The boards and camera of an underwater vehicle slide in and out of its 104 mm hull on this carrier, fixed only to the rear cap. Distances run from the cap's inner floor and the hull's axis. The floor has two M4 holes 35.5 mm to each side and 6 mm up, in a recess 85 mm across and 10 mm deep. A converter 58 mm wide stands between them, 12.7 mm deep, with terminals to 20.7 mm, 14 to 24 mm above and below the axis. Two boards lie 1 mm below the axis: 110 x 64 mm centred at 171 mm, and 62 x 56 mm at 261 mm, each on four press-in standoffs 4 mm in from its edges. Four motor drivers, at 143 and 166 mm and 14.5 mm to each side, need cooling, through heat pads 15 mm square and 5 mm thick under their board. A camera foot 24 mm wide sits at 295 to 314 mm, two connectors and a fuse holder behind the boards. A leak probe hangs from one M3 screw on the middle line, at 229 mm. 60 a year.

One laser-cut and bent sheet can reach from the cap to the camera. I use 3 mm 5052-H32, which bends over a 3 mm radius without cracking and gives an M3 thread six turns, so small parts need no nuts.

The sheet's top lies 6 mm below the axis. At the rear it splits into two legs that pass the converter with 1 mm on each side and turn up into flanges for the M4 screws. Their corners are rounded by 3 mm to clear the cap's recess by about 1 mm.

The tray is 314 mm long, and its main part is 70 mm wide. It narrows to a 28 mm tongue for the camera foot. Eight 4.2 mm holes take the standoffs. Three windows with 8 mm corners save about 25 g; the rear one also lets supply leads up. Under the four drivers the sheet stays whole, to spread their heat.

The part in FreeCAD (millimetres):

```python
"""Tray. x runs forward from the hull's middle, so the cap's floor is at x = -176; z runs up from the hull's axis."""

import math
import FreeCAD as App
import Part
from FreeCAD import Vector

SIDES = (-1, 1)  # starboard, port
X, Y, Z = Vector(1, 0, 0), Vector(0, 1, 0), Vector(0, 0, 1)
PITCH = {2: 0.4, 2.5: 0.45, 3: 0.5, 4: 0.7, 5: 0.8, 6: 1, 8: 1.25}  # ISO coarse threads
CLEAR = {2: 2.4, 2.5: 2.9, 3: 3.4, 4: 4.5, 5: 5.5, 6: 6.6}  # ISO 273 medium holes


def tapped(at, along, size, reach):
    """A tapped hole that a screw enters by reach."""
    return Part.makeCylinder(size / 2, reach + 1.6 * PITCH[size], at, along)


def drilled(at, along, d, depth):
    return Part.makeCylinder(d / 2, depth, at, along)


HULL_END = 175
CAP_FLOOR = -1
TRAY_SCREW_Y, TRAY_SCREW_Z = 35.5, 6
TRAY_START, TRAY_END, TRAY_WIDTH, TRAY_THICK, TRAY_TOP, TRAY_FLANGE_TOP, TRAY_BEND = CAP_FLOOR - HULL_END, 138, 70, 3, -6, 12, 3
LEG_INNER, LEG_OUTER, LEG_ROOT, LEG_CORNER = 30, 40.5, -160, 3  # two legs, astride the converter
TONGUE_X, TONGUE_WIDTH, TRAY_CORNER = 119, 28, 8
TRAY_WINDOWS = [(-74, 22, 22), (24, 36, 40), (85, 42, 32)]  # middle, length, width
STANDOFF_D = 4.2
DRIVE_BOARD_X, DRIVE_BOARD, CONTROL_BOARD_X, CONTROL_BOARD, BOARD_MARGIN = -5, (110, 64), 85, (62, 56), 4
FUSE_AT, FUSE_HOLDER = (-143, 0, 90), (44, 13, 15)
HARNESS_AT, HARNESS_SOCKET = (-98, 0, 90), (42, 10, 22)
POWER_AT, POWER_SOCKET = (-120, -26, 0), (14, 10, 22)
EAR_LENGTH = 8
PROBE_AT = (53, 0)
BASE_SCREWS = [(123, -5), (133, -5)]


def board_holes(size):
    return [(end * (size[0] / 2 - BOARD_MARGIN), side * (size[1] / 2 - BOARD_MARGIN)) for end in SIDES for side in SIDES]


def ear_holes(size):
    return [(end * (size[0] + EAR_LENGTH) / 2, 0) for end in SIDES]


STANDOFFS = [(x + u, v) for x, size in ((DRIVE_BOARD_X, DRIVE_BOARD), (CONTROL_BOARD_X, CONTROL_BOARD)) for u, v in board_holes(size)]
EAR_SCREWS = [(x, y + u) if turn else (x + u, y) for (x, y, turn), size in ((FUSE_AT, FUSE_HOLDER), (HARNESS_AT, HARNESS_SOCKET), (POWER_AT, POWER_SOCKET)) for u, v in ear_holes(size)]
TRAY_HOLES = [tapped(Vector(x, y, TRAY_TOP), -Z, 3, TRAY_THICK + 1) for x, y in EAR_SCREWS + BASE_SCREWS + [PROBE_AT]] + [drilled(Vector(x, y, TRAY_TOP), -Z, STANDOFF_D, TRAY_THICK + 2) for x, y in STANDOFFS]


def outline(corners, place):
    """A face from (u, v, corner radius) points."""
    points = [Vector(u, v, 0) for u, v, r in corners]
    bends = []
    for i, (u, v, r) in enumerate(corners):
        corner = points[i]
        if not r:
            bends.append([corner])
            continue
        back = (points[i - 1] - corner).normalize()
        ahead = (points[(i + 1) % len(points)] - corner).normalize()
        half = back.getAngle(ahead) / 2
        start = corner + back * (r / math.tan(half))
        middle = corner + (back + ahead).normalize() * (r / math.sin(half) - r)
        end = corner + ahead * (r / math.tan(half))
        bends.append([start, middle, end])
    edges = []
    for i, bend in enumerate(bends):
        edges.append(Part.LineSegment(bends[i - 1][-1], bend[0]).toShape())
        if len(bend) == 3:
            edges.append(Part.Arc(*bend).toShape())
    return Part.Face(Part.Wire(edges)).transformed(place.toMatrix())


def level(z):
    """The place of a flat outline at height z."""
    return App.Placement(Vector(0, 0, z), App.Rotation())


def upright(x):
    """The place of an outline across the hull at x, with u along Y and v along Z."""
    return App.Placement(Vector(x, 0, 0), App.Rotation(Vector(1, 1, 1), 120))


def tray_plan(start, corner=0):
    half, tongue = TRAY_WIDTH / 2, TONGUE_WIDTH / 2
    side = [(LEG_ROOT, LEG_INNER, 2), (start, LEG_INNER, corner), (start, LEG_OUTER, corner), (LEG_ROOT, LEG_OUTER, 3), (LEG_ROOT + 10, half, 3), (TONGUE_X, half, 3), (TONGUE_X, tongue, 3), (TRAY_END, tongue, 3)]
    return [(x, -y, r) for x, y, r in side] + side[::-1]


knee_x, knee_z, low = TRAY_START + TRAY_THICK + TRAY_BEND, TRAY_TOP + TRAY_BEND, TRAY_TOP - TRAY_THICK
tray = outline(tray_plan(knee_x), level(low)).extrude(Z * TRAY_THICK)

flanges = []
for left, right in ((-LEG_OUTER, -LEG_INNER), (LEG_INNER, LEG_OUTER)):
    knee = [(left, low, 0), (right, low, 0), (right, TRAY_TOP, 0), (left, TRAY_TOP, 0)]
    flanges.append(outline(knee, upright(knee_x)).revolve(Vector(knee_x, 0, knee_z), Y, 90))
    flange = [(left, knee_z, 0), (right, knee_z, 0), (right, TRAY_FLANGE_TOP, LEG_CORNER), (left, TRAY_FLANGE_TOP, LEG_CORNER)]
    flanges.append(outline(flange, upright(TRAY_START)).extrude(X * TRAY_THICK))
tray = tray.multiFuse(flanges).removeSplitter()

windows = []
for x, length, width in TRAY_WINDOWS:
    u, v = length / 2, width / 2
    window = [(x - u, -v, TRAY_CORNER), (x + u, -v, TRAY_CORNER), (x + u, v, TRAY_CORNER), (x - u, v, TRAY_CORNER)]
    windows.append(outline(window, level(low)).extrude(Z * TRAY_THICK))

flange_holes = [drilled(Vector(TRAY_START, side * TRAY_SCREW_Y, TRAY_SCREW_Z), X, CLEAR[4], TRAY_THICK + 1) for side in SIDES]
tray = tray.cut(windows + TRAY_HOLES + flange_holes).removeSplitter()

result = tray
Part.show(result)
```
